A gear motor turns a lead screw that lies above a flat deck. Hold the motor, with its axis 20 mm over the deck.

From that axis: the gearhead is 36 mm across, with a 22 mm pilot, 2.5 high, and four M3 threads on a 28 mm circle, at the sides, top and bottom. Its shaft points along the screw, and a coupling begins 15 mm from the gearhead's face. The deck is 7.94 mm thick; two countersunk M4x16 screws come up through it, 14 mm to each side of the axis. A sensor tube runs past on one side, its near edge 20.5 mm from the axis, and a circuit board on the other, 21 mm away.

The motor can give 1.5 N m. It weighs 0.46 kg and reaches 126 mm back from the gearhead's face. The screw's thrust is taken elsewhere. The whole deck turns with the motor, so it hangs at any angle up to 80°. Dry air. We make 30 gliders a year with one each.

A bent sheet bracket would be lighter, but its height and squareness would vary, and this face has to line up with a screw. I mill a small post from 6061-T6 plate.

It is 8 mm thick. With 3 mm screw heads it ends 11 mm from the gearhead, 4 mm before the coupling. The top is round, of 19 mm radius, and the sides run straight down to the deck. That leaves 1.5 mm to the sensor and 2 mm to the board, and still covers the whole 36 mm gearhead.

A 22.1 mm hole centres the pilot, and four 3.4 mm holes take the M3 screws. Two M4 threads, 9.5 mm deep, enter from below, with 2 mm of metal before and behind them. They end beside the large hole and don't cut into it. At 1.5 N m the deck screws see 1500 / 28 = 54 N. The motor's weight of 4.55 N, about 63 mm behind the post, tips it over its rear edge, 4 mm from the screws: 4.55 × 63 / 4 / 2 = 36 N more on each. That makes 90 N, and an M4 screw holds over 1000 N, so stiffness and thread room decide the size, not strength.

CAD program (CadQuery, mm):

```python
"""Motor mount. The origin is on the motor's axis, in the face that meets the gearhead; z points along the screw, y up from the deck.
SCREW_AT and DECK_TOP count from the glider's axis."""

import cadquery as cq

UNF, G18 = 11.11, 9.73  # 7/16-20 UNF bulkhead port; G1/8 oil port, ISO 228
THREAD = {2: (0.4, 1.6), 3: (0.5, 2.5), 4: (0.7, 3.3), 5: (0.8, 4.2), 6: (1, 5), 8: (1.25, 6.8), 10: (1, 9), 12: (1, 11), 24: (1.5, 22.5),
          UNF: (1.27, 9.9), G18: (0.907, 8.8)}
CLEAR = {2: 2.2, 3: 3.4, 4: 4.5, 5: 5.5, 6: 6.6, 8: 9}
DECK_TOP = 38
SCREW_AT = (-18, 58)
GEARHEAD_BOSS = 22
GEARHEAD_BOLT_R = 14
MOUNT_T = 8
POST_R = 19
POST_SCREW = 14
POST_DROP = SCREW_AT[1] - DECK_TOP
SIDES = (-1, 1)


def tap(body, face, points, d, depth):
    """A blind thread, drilled three pitches deeper."""
    pitch, core = THREAD[d]
    body = body.copyWorkplane(face).pushPoints(points).circle(d / 2).cutBlind(-depth)
    return body.copyWorkplane(face).pushPoints(points).circle(core / 2).cutBlind(-(depth + 3 * pitch))


mount = (
    cq.Workplane("XY")
    .moveTo(-POST_R, -POST_DROP)
    .lineTo(POST_R, -POST_DROP)
    .lineTo(POST_R, 0)
    .threePointArc((0, POST_R), (-POST_R, 0))
    .close()
    .moveTo(0, 0)
    .circle((GEARHEAD_BOSS + 0.1) / 2)
    .polarArray(GEARHEAD_BOLT_R, 0, 360, 4)
    .circle(CLEAR[3] / 2)
    .extrude(MOUNT_T)
)
foot = cq.Workplane("XZ", origin=(0, -POST_DROP, 0))
mount = tap(mount, foot, [(side * POST_SCREW, MOUNT_T / 2) for side in SIDES], 4, 9.5)

result = mount
```
